In the nose of a warehouse carrier, one bracket holds the safety scanner, steadies the front panel and props up the top cover. Measure from the floor plate's top, the centre line and the scanner's back face. The scanner is 80 x 80 x 95 mm, weighs 0.8 kg, and stands ahead of that face with its foot 62 mm up. Four M5 threads in its back lie at ±28 mm, 71 and 99 mm up. The panel's two bosses end on the same plane at ±68 mm, 129 mm up, and take 4.2 mm tapping screws from behind. The floor has M6 threads at ±62 mm, 21 mm ahead. The cover's lip lies 184 mm up and 40 to 50 mm ahead, three ribs behind it end at the same height, and together they may pass on a foot's 800 N. Other equipment starts 10 mm behind the plane, but leaves a lane open behind each of the panel's two screws. 2,000 a year are needed, for dry indoor use.

Three jobs share one plane, so a single C of 3 mm sheet does them all. It is laser-cut from S235, bent twice and zinc plated. Its wall lies flat against the scanner's back, and both flanges point forward, because there are only 10 mm behind.

The C is 164 mm wide and 184 mm high, which puts its top flange right under the cover's lip. That flange reaches 46 mm ahead of the scanner's back. The lip is curved: toward both sides it rests on the flange, and in the middle, where it runs just ahead of the edge, the rib behind it bears instead.

With all 800 N on its edge, the wall bends under 800 x 47.5 = 38 N m. At the row of scanner holes 153 mm of width remain, and the stress is about 166 MPa, below the steel's 235.

The lower flange reaches 32 mm forward, under the scanner. Its two screws would be hidden by the top flange, so that has 12 mm holes straight above them for the driver. Bracket and scanner can then go in as one unit.

CAD program (FreeCAD, mm):

```python
"""Scanner bracket."""

import FreeCAD as App
import Part
from FreeCAD import Vector

LIP_Z = 222
SLOT_Z = 167
FASCIA_BOSS_X = 68
FLOOR_Z = 30
FLOOR_T = 8
FLOOR_TOP = FLOOR_Z + FLOOR_T
SHEET_T, BEND_R = 3, 3
SCANNER_Z = 100


def corners(x, y):
    return [(sx * x, sy * y) for sy in (-1, 1) for sx in (-1, 1)]


def bend(shape, x, radius, width):
    """Round the edges along y, so wide, that lie at x."""
    edges = [e for e in shape.Edges
             if abs(e.CenterOfMass.x - x) < 1e-4 and abs(e.Length - width) < 1e-4]
    return shape.makeFillet(radius, edges)


def rods(points, d, z0, z1):
    """Rounds along z at each (x, y)."""
    return [Part.makeCylinder(d / 2, z1 - z0, Vector(x, y, z0)) for x, y in points]


def cross_rods(points, d, x0, x1):
    """Rounds along x at each (y, z)."""
    return [Part.makeCylinder(d / 2, x1 - x0, Vector(x0, y, z), Vector(1, 0, 0)) for y, z in points]


def around(centre, points):
    return [(centre[0] + x, centre[1] + y) for x, y in points]


SHELF = LIP_Z - FLOOR_TOP  # the top flange carries the top cover
WIDTH = 164
OUTLINE = [
    (46, SHELF), (-SHEET_T, SHELF), (-SHEET_T, 0), (32, 0),
    (32, SHEET_T), (0, SHEET_T), (0, SHELF - SHEET_T), (46, SHELF - SHEET_T),
]
END_FEET = [(21, y) for y in (-62, 62)]
SCANNER_TAPS = around((0, 23), corners(28, 14))  # in its back: across, and above its foot
SCANNER_SCREWS = around((0, SCANNER_Z - FLOOR_TOP), SCANNER_TAPS)
FASCIA_BOSSES = [(s * FASCIA_BOSS_X, SLOT_Z - FLOOR_TOP) for s in (-1, 1)]


def end_foot_holes():
    """For the foot screws, and for their driver in the top flange above."""
    return rods(END_FEET, 6.6, 0, SHEET_T) + rods(END_FEET, 12, SHELF - SHEET_T, SHELF)


points = [Vector(x, -WIDTH / 2, z) for x, z in OUTLINE]
profile = Part.Face(Part.makePolygon(points + points[:1]))
bracket = profile.extrude(Vector(0, WIDTH, 0))
bracket = bend(bracket, -SHEET_T, BEND_R + SHEET_T, WIDTH)
bracket = bend(bracket, 0, BEND_R, WIDTH)
bracket = bracket.cut(
    cross_rods(FASCIA_BOSSES, 5, -SHEET_T, 0)
    + cross_rods(SCANNER_SCREWS, 5.5, -SHEET_T, 0)
    + end_foot_holes()
)

result = bracket
Part.show(result)
```
